The floor closes a toy robot's box body from below and ties body, clockwork and legs together. Origin: centre of its top face; x across, y rearward.

- The body's 0.25 mm walls stand on it, 41 × 38 mm outside. The side walls have 4 mm tabs at y ±15. The front wall has none, and must not bow outward.
- Eight leg tabs, 3 × 0.25 mm, come up at x ±11.53 and ±19.08, y ±9.5, long side along y.
- Motor tangs, 3 × 0.5 mm, come down at x ±10.75, y −14 and 3, long side along y; a fifth at x 0, y −16.5 lies along x.
- Walking rods and their hangers pass through at x ±12.4 to ±15.2, y −5.7 to 6.3.
- Winding puts 0.34 N m about x into the motor: 20 N on each row of tangs.
- At most 1 mm may project in front of the body.
- Indoor use; 20,000 a year.

Body, legs and clockwork all meet in this plate, so its holes have to agree with each other more than with anything else. I pierce them all in one progressive die, from 0.25 mm DC01 steel, painted afterwards.

Each slot is 0.15 mm larger than its tab on every side. The body's side tabs need only notches in the edge, 0.4 mm deep.

The two rod windows are 3.6 × 13.6 mm, centred at y 0.6. Their length is set by assembly: the floor slides up over rods that already hang at a slant, and the tips need the room at the front.

The front wall has no tabs, so a lip holds it. It is 25 mm wide, stands 2.6 mm above the floor and leaves 0.1 mm to the wall. It projects 0.35 mm in front of the body. The 20 N on a row of motor tangs is shared by two slots, each with at least 1 mm of sheet around it.

The part in CadQuery (millimetres):

```python
"""Floor."""

import cadquery as cq

tin = 0.25
steel = 0.5  # motor plates
fold_r = 0.2  # inside radius of tabs and flaps
slack = 0.1  # between a flap and the wall that it wraps
tab_w = 3.0
slot_play = 0.15  # each side of a tab
notch_in = tin + slot_play
leg_x = 15.3
leg_w = 7.8
hip_tab_y = 9.5
torso_w = 41.0
torso_d = 38.0
torso_tab_w = 4.0
floor_tab_y = 15.0
lip_w, lip_h = 25.0, 2.6
arbor_y = -6.0
motor_x = 10.5
front_tab = -8.0
barrel_d = 21.0
ribbon_t = 0.2
ribbon_gap = 0.03
rod_x = 14.0
guide_y = 3.0
floor_window, floor_window_y = (3.6, 13.6), 0.6
ribbon_out = barrel_d / 2 - tin - ribbon_gap - ribbon_t / 2
flange_at = -ribbon_out - ribbon_t / 2
SIDES = (1, -1)


def slot_for(width, t=tin):
    return width + 2 * slot_play, t + 2 * slot_play


motor_tab_places = [(s * (motor_x + steel / 2), y) for y in (guide_y, arbor_y + front_tab) for s in SIDES]
hip_tab_places = [
    (s * leg_x + i * (leg_w - tin) / 2, k * hip_tab_y) for s in SIDES for i in SIDES for k in SIDES
]
torso_tab_places = [(s * torso_w / 2, k * floor_tab_y) for s in SIDES for k in SIDES]

front = -torso_d / 2 - slack + fold_r

windows = (
    cq.Workplane("XY")
    .pushPoints([(s * rod_x, floor_window_y) for s in SIDES])
    .rect(*floor_window)
    .extrude(-tin)
    .edges("|Z")
    .fillet(1.5)
)

floor = (
    cq.Workplane("XY")
    .moveTo(0, (front + torso_d / 2) / 2)
    .rect(torso_w, torso_d / 2 - front)
    .extrude(-tin)
    .edges("|Z")
    .fillet(0.8)
    .cut(windows)
    .pushPoints(hip_tab_places)
    .rect(*reversed(slot_for(tab_w)))
    .cutThruAll()
    .pushPoints(torso_tab_places)
    .rect(2 * notch_in, torso_tab_w + 2 * slot_play)
    .cutThruAll()
    .pushPoints(motor_tab_places)
    .rect(*reversed(slot_for(tab_w, steel)))
    .cutThruAll()
    .pushPoints([(0, arbor_y + flange_at - steel / 2)])
    .rect(*slot_for(tab_w, steel))
    .cutThruAll()
)

# A bend that starts at the front edge, and the flat beyond it.
lip = (
    cq.Workplane("YZ")
    .moveTo(front, -tin)
    .radiusArc((front - fold_r - tin, fold_r), fold_r + tin)
    .lineTo(front - fold_r - tin, lip_h)
    .lineTo(front - fold_r, lip_h)
    .lineTo(front - fold_r, fold_r)
    .radiusArc((front, 0), -fold_r)
    .close()
    .extrude(lip_w / 2, both=True)
    .edges("|Y and >Z")
    .fillet(1)
)

result = floor.union(lip)
```
